- Joins an air valve to the middle port of a solvent bottle cap and carries up to 400 mL/min of air into the bottle.
- Datum: the port's flat PTFE floor, which has a Ø3.5 air hole. Port drilled Ø5.5, tapped 1/4-28 from 1.4 up to the mouth at 8.1.
- Round the mouth the cap has a Ø10.7 well, 0.4 deep, floor at 8.1. A 5 x 3 O-ring lies there and wants 20% squeeze.
- Valve above: female Luer lock, mouth Ø4.3, 6% taper, 8 deep, lugs 7.78 across and 3 wide.
- Nut heads Ø9.6 stand 12 mm to either side, from 16.3 up.
- Hand torque 0.22 N·m into the port, 0.1 N·m at the Luer.
- Solvent vapour, 5 to 40 °C.
- Quantity: 20,000 a year.

Two seals are wanted from one screwing motion, so one face has to set the other. The Ø5.25 nose lands on the port floor. The shoulder sits 10.5 above it, which leaves 10.5 - 8.1 = 2.4 mm for the 3 mm ring: 20%, and hardly more as the floor beds in. A Ø5.2 neck holds the ring in place.

PP resists the vapour and suits injection moulding. Two slides form stub and neck. The nose is formed on the core side, without a seam across its seal.

The top is a male Luer lock in a Ø11.2 collar, which fits the 14.4 mm between the nut heads. The cone's tip is Ø3.95 and goes 6.4 mm into the socket, 0.03 mm tight. The two-start thread has 5 mm lead and is 0.5 deep, too deep to strip off a plain core. It is moulded on a loose core that is unscrewed afterwards.

The air bore is 2.2, and 24 shallow flutes give grip.

The part in CadQuery (millimetres):

```python
"""Vent adapter, Luer end up. Z = 0 is the shoulder's underside; the port's floor lies at -STUB_L, 10.5 below."""

from math import asin, pi, radians, tan
import cadquery as cq

DRAFT = tan(radians(0.6))
UNF_D = 6.35
LUER_TAPER = 0.06
LUER_TIP = 3.95
LOCK_D, LOCK_CREST, LOCK_LEAD, LOCK_LAND = 8, 7, 5, 0.35  # Luer lock thread, two starts; width of its crest
LOCK_DEPTH, LOCK_PROUD = 6.5, 2.2  # the collar's depth; the cone stands past it
LUG_W = 3
LUG_T = 1.2
LUER_IN = 6.4  # the cones meet 5.8 in, and the lock draws them this far: wedged 0.03 tight
LUG_MID = LUG_T - LOCK_LEAD * asin(LUG_W / LOCK_CREST) / (2 * pi)
FLANK = tan(radians(30))
AIR_BORE = 2.2
CORE_TOP = 31
PORT_DEPTH = 8.5
WELL_H = 0.4
FLOOR_Z = CORE_TOP - PORT_DEPTH
NOSE_D, NOSE_L = 5.25, 2.8  # the nose's end seals on the port's floor
VENT_GAP = 2.4
NECK_D = 5.2  # holds the O-ring, with its crown under the shoulder
SHOULDER_D, SHOULDER_H, ADAPTER_D, ADAPTER_H = 8.9, 1, 11.2, 8.5
ADAPTER_FLOOR = ADAPTER_H - LOCK_DEPTH
FLUTES, FLUTE_H, ADAPTER_EDGE = 24, 0.25, 0.4
ADAPTER_Z = CORE_TOP - WELL_H + VENT_GAP
STUB_L = ADAPTER_Z - FLOOR_Z  # 1/4-28 fitting


def turned(*corners):
    """Revolves an outline of (diameter, z) or (diameter, z, corner radius) about Z."""
    points = [(c[0] / 2, c[1]) for c in corners]
    outline = cq.Sketch().polygon([*points, points[0]])
    for d, z, radius in (c for c in corners if len(c) == 3):
        corner = cq.selectors.NearestToPointSelector((d / 2, z, 0))
        outline = outline.reset().vertices(corner).fillet(radius).reset()
    return cq.Workplane("XZ").placeSketch(outline).revolve(360, (0, 0, 0), (0, 1, 0))


def flute(d, z0, z1, depth, count):
    """A straight knurl of vee grooves that deepen upward, for draft."""
    groove = (
        cq.Workplane("XY")
        .rect(depth * 2**0.5, depth * 2**0.5)
        .extrude(z1 - z0)
        .rotate((0, 0, 0), (0, 0, 1), 45)
        .rotate((0, 0, 0), (0, 1, 0), -0.9)
        .translate((0, 0, z0))
        .val()
    )
    return (
        cq.Workplane("XY")
        .polarArray(d / 2, 180 / count, 360, count)
        .eachpoint(lambda loc: groove.moved(loc))
    )


def helix(d, lead, z, width, depth):
    """One turn of a 60 degree thread form, from its base at diameter d inward."""
    crest = width / 2 - FLANK * depth
    return (
        cq.Workplane("XZ")
        .polyline([
            (d / 2, z - width / 2),
            (d / 2, z + width / 2),
            (d / 2 - depth, z + crest),
            (d / 2 - depth, z - crest),
        ])
        .close()
        .sweep(cq.Wire.makeHelix(lead, lead, d / 2), isFrenet=True)
    )


def male_luer_lock():
    """Cone and two-start thread, hanging from the floor of their collar; lugs on Y lock in it."""
    tip, depth = -LOCK_DEPTH - LOCK_PROUD, (LOCK_D + 0.2 - LOCK_CREST) / 2
    bearing = tip + LUER_IN - LUG_MID - LOCK_LAND / 2
    turn = helix(LOCK_D + 0.2, LOCK_LEAD, bearing, LOCK_LAND + 2 * FLANK * depth, depth)
    start = turn.translate((0, 0, -LOCK_LEAD)).union(turn)
    thread = (
        start.rotate((0, 0, 0), (0, 0, 1), 90)
        .union(start.rotate((0, 0, 0), (0, 0, 1), 270))
        .intersect(turned((0, 0), (LOCK_D + 1, 0), (LOCK_D + 1, 0.4 - LOCK_DEPTH), (0, 0.4 - LOCK_DEPTH)))
    )
    root = LUER_TIP - LUER_TAPER * tip
    cone = turned((0, 0.3), (root + 1.2, 0.3), (root + 1.2, 0), (root, 0, 0.4), (LUER_TIP, tip, 0.2), (0, tip))
    return thread.union(cone)


adapter = turned(
    (0, -STUB_L), (NOSE_D, -STUB_L), (NOSE_D, NOSE_L - STUB_L - 0.4), (UNF_D, NOSE_L - STUB_L), (UNF_D, -VENT_GAP),
    (NECK_D, 0.5 - VENT_GAP), (NECK_D, 0, 0.5), (SHOULDER_D, 0, 0.15),
    (SHOULDER_D, SHOULDER_H), (ADAPTER_D - 2 * ADAPTER_EDGE, SHOULDER_H), (ADAPTER_D, SHOULDER_H + ADAPTER_EDGE),
    (ADAPTER_D - 2 * DRAFT * ADAPTER_H, ADAPTER_H, 0.3), (LOCK_D + 0.6, ADAPTER_H),
    (LOCK_D, ADAPTER_H - 0.3), (LOCK_D, ADAPTER_FLOOR), (0, ADAPTER_FLOOR),
)
adapter = adapter.cut(flute(ADAPTER_D, SHOULDER_H, ADAPTER_H + 1, FLUTE_H, FLUTES))
adapter = adapter.union(
    male_luer_lock().rotate((0, 0, 0), (0, 1, 0), 180).translate((0, 0, ADAPTER_FLOOR))
)
bore_top = ADAPTER_H + LOCK_PROUD + 1
adapter = adapter.cut(
    turned((0, -STUB_L), (AIR_BORE + 2 * DRAFT * STUB_L, -STUB_L), (AIR_BORE, 0), (AIR_BORE, bore_top), (0, bore_top))
)

result = adapter
```
